Please design the screwed outlet at the bottom of a drone's spray tank. It joins the tank to the suction hose and holds a strainer.

Zero is the face where it stops against the tank's steel bush; positive goes up into the tank. The bush is 38 mm across at that face. It has an O-ring pocket 32.6 mm wide and 2 mm deep, then an M27 x 2 thread from 2 to 12 mm. Above it the tank's hole is 25 mm wide. The strainer pushes in with an 18 mm tube, 6 mm long, under a 22 mm flange. From below comes a hose elbow with 8 mm of G1/4 thread.

Flow is up to 5 L/min, under no more than the tank's own head. The mechanic has a 32 mm spanner. Stay short, because stubble is close below. Farm chemicals; 600 a year.

It is a round part with two threads, wanted 600 times a year, so it is turned from acetal bar and needs no mould. Acetal stands the liquid and doesn't seize in a steel thread.

The 38 mm flange covers the bush's face and closes the O-ring's pocket. It stops hard on the bush, so the pocket sets the squeeze, not the mechanic's arm. The M27 x 2 thread runs from 3 to 11 mm. Below it a relief of 23.8 mm lets the thread run out.

The upper bore is 17.91 mm, so the strainer's 18 mm tube holds by a light press. It is 8 mm deep for a 6 mm tube. The G1/4 port below is 10 mm long and takes all of the elbow's thread.

The flange is only 7 mm high, to stay out of the stubble. Two flats 31.8 mm apart fit the spanner. They stop after 5 mm, so the sealing face stays a full circle.

The model, in CadQuery:

```python
"""Tank outlet."""

import cadquery as cq

DRAIN_THREAD = 27
OUTLET_D, OUTLET_FLOOR, PORT_THREAD = 38, 7, 13.157  # G1/4
OUTLET_FLATS, OUTLET_FLATS_H = 31.8, 5  # two flats for a 32 mm spanner, under a full sealing face

STRAINER_D, OUTLET_DEPTH, OUTLET_RELIEF = 18, 11, 3
OUTLET_BORE, OUTLET_NECK_R = STRAINER_D - 0.09, DRAIN_THREAD / 2 - 1.6
OUTLET_PROFILE = [(PORT_THREAD / 2, -OUTLET_FLOOR), (OUTLET_D / 2 - 1, -OUTLET_FLOOR), (OUTLET_D / 2, 1 - OUTLET_FLOOR), (OUTLET_D / 2, 0), (OUTLET_NECK_R, 0),
                  (OUTLET_NECK_R, OUTLET_RELIEF), (DRAIN_THREAD / 2, OUTLET_RELIEF), (DRAIN_THREAD / 2, OUTLET_DEPTH - 1), (DRAIN_THREAD / 2 - 1, OUTLET_DEPTH),
                  (OUTLET_BORE / 2, OUTLET_DEPTH), (OUTLET_BORE / 2, OUTLET_RELIEF), (PORT_THREAD / 2, OUTLET_RELIEF)]

outlet = cq.Workplane("XZ").polyline(OUTLET_PROFILE).close().revolve(360, (0, 0, 0), (0, 1, 0))

flats = (
    cq.Workplane("XY")
    .workplane(offset=-OUTLET_FLOOR)
    .pushPoints([(-OUTLET_D / 2, 0), (OUTLET_D / 2, 0)])
    .rect(OUTLET_D - OUTLET_FLATS, OUTLET_D)
    .extrude(OUTLET_FLATS_H)
)

result = outlet.cut(flats)
```
